One of two side members that hang a sonar and a floor below an underwater vehicle. Stations run forward; heights are from the hull's axis.
- Its neighbours' side faces all lie 51 mm from the centre plane.
- Top frame: M5 screws at stations 140 and 228, height -57.2. They also hold an outer rail, which 3.18 mm spacers keep parallel elsewhere.
- Sonar saddle: M4 at stations 180 and 237, height -82.4.
- Floor: M4 at the same stations, height -210; its underside is at -222.
- Sonar: body 101.6 mm across, its axis at height -139; a 126 mm head starts at station 248.
- The sonar must keep its aim.
- Load: half of a 100 N forward pull at height -237.
- Salt water, knocks; 600 a year.

Only 0.2 mm separates the sonar's body from the neighbours' side faces, so this must be a flat plate lying wholly outside them. The rail's spacers settle its thickness at 3.18 mm. Acetal sheet doesn't corrode, and the laser cuts outline and holes together.

The upper part runs from station 126 to 246 to take both frame screws. Below the saddle it narrows to 75 mm, which leaves 9 mm from each M4 hole's centre to the edge. The front edge stops 2 mm short of the sonar's head.

The pull bends the plate in its strong direction. Just below the saddle that is 50 × 143 / (3.18 × 75² / 6) = 2.4 MPa, which acetal carries easily.

The M5 holes are 5.2 mm, a close fit, so the screws fix the sonar's angle by position and not by friction alone. The lower edge ends 2 mm above the floor's underside.

The model, in build123d:

```python
"""Upright, drawn lying flat: x is the station, y the height from the hull's axis, and z runs through the thickness."""

from build123d import *

FRAME_T = 9.53
FRAME_Z = -62
SKID_SCREW_Z = FRAME_Z + FRAME_T / 2
UPRIGHT_T, UPRIGHT_X, UPRIGHT_SHOULDER_X, UPRIGHT_SCREW_X = 3.18, (171, 246), 126, (180, 237)
SADDLE_Z = -88.7
SADDLE_T = 12.7
FLOOR_Z = -222.05
FLOOR_SCREW_Z = -210
RAIL_SCREW_X = (140, 228)
UP = (0, 0, 1)


def outline(corners, plane=Plane.XY):
    """A polygon of (x, y) or (x, y, corner radius)."""
    with BuildSketch(plane) as shape:
        with BuildLine():
            Polyline([c[:2] for c in corners], close=True)
        make_face()
        for x, y, radius in [c for c in corners if len(c) > 2]:
            fillet(shape.vertices().sort_by_distance((x, y, 0))[0], radius)
    return shape.sketch


SADDLE_SCREW_Z = SADDLE_Z + SADDLE_T / 2

rear, front = UPRIGHT_X
with BuildPart() as upright:
    extrude(outline([(rear, FLOOR_Z + 2, 4), (front, FLOOR_Z + 2, 4), (front, -38, 3), (UPRIGHT_SHOULDER_X, -38, 3), (UPRIGHT_SHOULDER_X, -94, 6), (rear, -94, 6)]), UPRIGHT_T, dir=UP)
    with BuildSketch():
        with Locations(*[(x, SKID_SCREW_Z) for x in RAIL_SCREW_X]):
            Circle(2.6)  # the screws hold the sonar's aim by form
            with Locations((0, 11)):
                SlotOverall(9.5, 5.2, rotation=90)
        with Locations(*[(x, z) for x in UPRIGHT_SCREW_X for z in (SADDLE_SCREW_Z, FLOOR_SCREW_Z)]):
            Circle(2.2)
    extrude(amount=UPRIGHT_T, mode=Mode.SUBTRACT)

result = upright.part
```
